A quadcopter's flight camera hangs between two side pieces, one on each side of the nose. Datum: midway between the two M2 threads in the frame's upright web on which the piece lies. Sizes in mm.

- The threads are 8 apart, one above the other.
- The piece must slide 2 forward and 2 back from the middle and be clamped anywhere between.
- The camera's tilt axis lies 17.6 ahead and 2.7 below. Cameras with two screws a side have the second 15.4 ahead and 2.6 above.
- Each camera screw passes through a bought rubber grommet: neck 3.2, flanges 4.6 across, groove 2 wide.
- A guard bar stands 24 ahead. The frame leaves 9 above and 14 below, shrinking to 6 below at the bar.
- The camera weighs little; flight loads are under 1 N a side.
- The maker routes sheet but cannot cut carbon or glass fibre.
- Pilots catch cables and fingers on sharp edges here.
- 1,600 a year, for either side.

The grommet's groove calls for a 2 mm sheet, and loads under 1 N allow a light one. Phenolic laminate is routed to shape, then turned over so that both faces get a 0.3 mm chamfer round outline and window. With both faces alike, one cheek serves left and right.

Two parallel slots, 2.2 mm wide and 6 mm long, give an M2 screw 2 mm of travel each way, and their ends are the stops. Two slots rather than one keep the cheek from turning as it slides.

The two 3.2 mm grommet holes are 5.7 mm apart, so the 4.6 mm flanges do not touch. At least 1.5 mm of laminate remains round each.

The outline is about 27 × 13 mm. Slid fully forward, its front stands about 23 mm ahead of the datum, just clear of the bar. A window between slots and grommets takes out material that carries nothing. Cables and fingers would catch on square edges there as they would on the outline, so the window has the same 0.3 mm chamfer on both faces.

CAD program (CadQuery, mm):

```python
"""Camera cheek, drawn lying flat: -x is ahead, +y is up, and the origin is midway between the slots."""

import cadquery as cq

EDGE = 0.3  # chamfer round outline and window, on both faces
M2 = 2
M2_CLEAR = 2.2
CHEEK_T = 2
CHEEK_PITCH = 8
CHEEK_TRAVEL = 2  # each way
CHEEK_OUTLINE = [(6.5, 6.6, 4), (-16.2, 6.6, 5), (-21.4, 0, 7), (-20.3, -6.3, 3.5), (6.5, -6.3, 4)]
CHEEK_WINDOW = [(-4.4, 4.2, 2.5), (-12.2, 4.2, 2), (-12.2, 0.2, 1.5), (-14.6, -1.3, 1.1), (-13.6, -3.7, 1.2), (-7.3, -3.7, 3), (-4.4, 0, 3)]
CAMERA_SEATS = [(-17.6, -2.7), (-15.4, 2.6)]  # a camera tilts about the first; the second only takes the upper screw of a camera that has two a side
GROMMET_NECK = 3.2


def outline(corners):
    """A wire with rounded corners."""
    face = cq.Face.makeFromWires(cq.Wire.makePolygon([cq.Vector(x, y, 0) for x, y, _ in corners], close=True))
    for x, y, radius in corners:
        corner = min(face.Vertices(), key=lambda v: (v.Center() - cq.Vector(x, y, 0)).Length)
        face = face.fillet2D(radius, [corner])
    return face.outerWire()


cheek = (
    cq.Workplane("XY")
    .newObject([outline(CHEEK_OUTLINE), outline(CHEEK_WINDOW)])
    .toPending()
    .extrude(CHEEK_T)
    .faces("|Z")
    .edges()
    .chamfer(EDGE)
)
cheek = (
    cheek.pushPoints([(0, -CHEEK_PITCH / 2), (0, CHEEK_PITCH / 2)])
    .slot2D(2 * CHEEK_TRAVEL + M2, M2_CLEAR)
    .cutThruAll()
)
cheek = cheek.pushPoints(CAMERA_SEATS).circle(GROMMET_NECK / 2).cutThruAll()

result = cheek
```
